The fixed half of a small outrunner motor for a racing drone: it holds the stator and carries the rotor's bearings. Heights count along the axis from the mounting face.

- Mounting: four M3 screws from below, at 8 mm from the axis on one line and 9.5 mm on the line across it. They reach 2.7 mm up.
- Two ball bearings, 3 x 8 x 3 mm, occupy 0 to 3 mm and 8.5 to 11.5 mm. Their spacing sets the rotor's end play of 0.15 mm.
- Stator: 10.05 mm bore, 22 mm outside, from 4.9 to 9.9 mm, glued on. Coils begin at 3.9 mm and 13 mm diameter. Three leads leave below it.
- Rotor ring: turns 25.3 to 27.9 mm across, down to 4.2 mm.
- Pocket round it: 30 mm across.
- Cooling air passes down through the motor.
- Torque 0.096 N m, thrust 8.4 N, frequent crashes.
- 1,200 a year.

Bearing and stator seats must share one axis, so I turn the part from bar, in 7075 aluminium for strong M3 threads and a tube that resists bending in a crash.

A 10 mm tube carries the stator outside and the bearings inside. Round the upper bearing its wall is 1 mm. The bearing seats are bored 0.01 mm under size, and a 7 mm bore between leaves a shoulder behind each. Those shoulders lie at 3 and 8.5 mm, held to ±0.03 mm because they set the end play.

A step 11.4 mm across seats the stator at 4.9 mm. The glue has an easy job: 96 / (2π x 5² x 5) = 0.12 MPa at full torque.

The foot is 26 mm across and 3 mm thick, which takes the screws' 2.7 mm and stays 1.2 mm below the rotor. Four 10 mm scallops between the threads let air and leads through. The part is anodised black, with both bearing seats and their shoulders masked: a coat of 10 µm grows about 5 µm on each wall, which would narrow the seats by 0.01 mm and double the bearings' press fit.

The part in build123d (millimetres):

```python
"""Motor base."""

from build123d import *

MOTOR_HOLES = [(8, 0), (0, 9.5), (-8, 0), (0, -9.5)]  # M3 on the standard 16 x 19 cross
BASE_D, BASE_T, SCALLOP_D, SCALLOP_AT = 26, 3, 10, 11.6
TUBE_D, TUBE_TOP, LEDGE_D, TUBE_BORE = 10, 11.5, 11.4, 7
BEARING_D = 8
BEARING_W = 3
STACK_Z = 4.9
BEARING_FIT = 0.01
LEAD_IN = 0.3


def nearest(sketch, x, y):
    return sketch.vertices().sort_by_distance((x, y, 0))[0]


def outline(corners):
    """A polygon whose corners (x, y, radius) are rounded."""
    with BuildSketch() as shape:
        Polygon(*[corner[:2] for corner in corners], align=None)
        for x, y, *radius in corners:
            if radius and radius[0]:
                fillet(nearest(shape, x, y), radius[0])
    return shape.sketch


def turned(profile):
    """Half a section, (radius, height), in the plane in which it is revolved."""
    return Plane.XZ * outline(profile)


def base_profile():
    seat, bore, c = (BEARING_D - BEARING_FIT) / 2, TUBE_BORE / 2, LEAD_IN
    return [(seat + c, 0), (BASE_D / 2, 0), (BASE_D / 2, BASE_T), (LEDGE_D / 2, BASE_T), (LEDGE_D / 2, STACK_Z), (TUBE_D / 2, STACK_Z),
            (TUBE_D / 2, TUBE_TOP - c), (TUBE_D / 2 - c, TUBE_TOP), (seat + c, TUBE_TOP), (seat, TUBE_TOP - c), (seat, TUBE_TOP - BEARING_W),
            (bore, TUBE_TOP - BEARING_W), (bore, BEARING_W), (seat, BEARING_W), (seat, c)]


with BuildPart() as base:
    revolve(turned(base_profile()), Axis.Z)
    with PolarLocations(SCALLOP_AT, 4, 45):  # air and leads pass between the four feet
        Hole(SCALLOP_D / 2)
    with Locations(*MOTOR_HOLES):
        Hole(1.5)

result = base.part
```
